- The core of a thumbscrew: it presses a round bar into a V seat and locks it by friction.
- It runs in an aluminium boss tapped M6 over 12 mm.
- Bars are 6.35 to 12.7 mm. With the thinnest one seated, the boss's outer face is 25.2 mm from the screw's tip.
- A loose 6.35 mm bar can lie with its axis 4.2 mm to the side of the screw's axis. The screw must still drive it into the V.
- A plastic wing knob, 29 mm across and 11 mm deep, is moulded onto the outer end. It needs at least 1.5 mm of plastic beyond the part it grips, at both ends, and 12 mm of finger room to the boss.
- Hand torque: 1 N m, tightened and loosened daily.
- Splashes, detergent, 70% ethanol.
- 180,000 a year.

The tip decides whether this screw works on a thin bar lying off to one side. The bar's near surface is 4.2 - 3.2 = 1.0 mm from the screw's axis. A flat tip 4.7 mm across reaches 2.35 mm, so its edge gets behind the bar and pushes it toward the V. A pointed tip would wedge it aside.

There is 40.5 mm under the head. The knob covers the last 2 mm, which leaves 38.5 - 25.2 = 13.3 mm for fingers.

The knurled head is 7 mm in diameter and 7 mm long, with 2 mm of plastic above and below. Its step over the 6 mm shank keeps the knob from pulling off. At 1 N m the plastic round it carries 1000 / 3.5 = 286 N, or about 2 MPa in shear.

At 180,000 a year the blank is cold-headed from C10C, and thread and knurl are rolled. Nickel plating protects it from splashes.

The part in CadQuery (millimetres):

```python
"""Boss screw."""

import cadquery as cq

PITCH = {4: 0.7, 5: 0.8, 6: 1, 8: 1.25}  # ISO metric coarse
CHAMFER = 0.5
BOSS_SCREW = (6, 40.5, 7, 7)
POINT = 0.65  # the tip's chamfer, in pitches


def bar(d, length):
    return (
        cq.Workplane("XY")
        .circle(d / 2)
        .extrude(length)
        .edges("%CIRCLE")
        .chamfer(CHAMFER)
    )


def thumbscrew(d, length, head_d, head_l):
    """The tip lies at z = 0; the head is knurled for the knob."""
    return (
        cq.Workplane("XY")
        .circle(d / 2)
        .extrude(length)
        .faces("<Z")
        .edges()
        .chamfer(POINT * PITCH[d])
        .union(bar(head_d, head_l).translate((0, 0, length)))
    )


result = thumbscrew(*BOSS_SCREW)
```
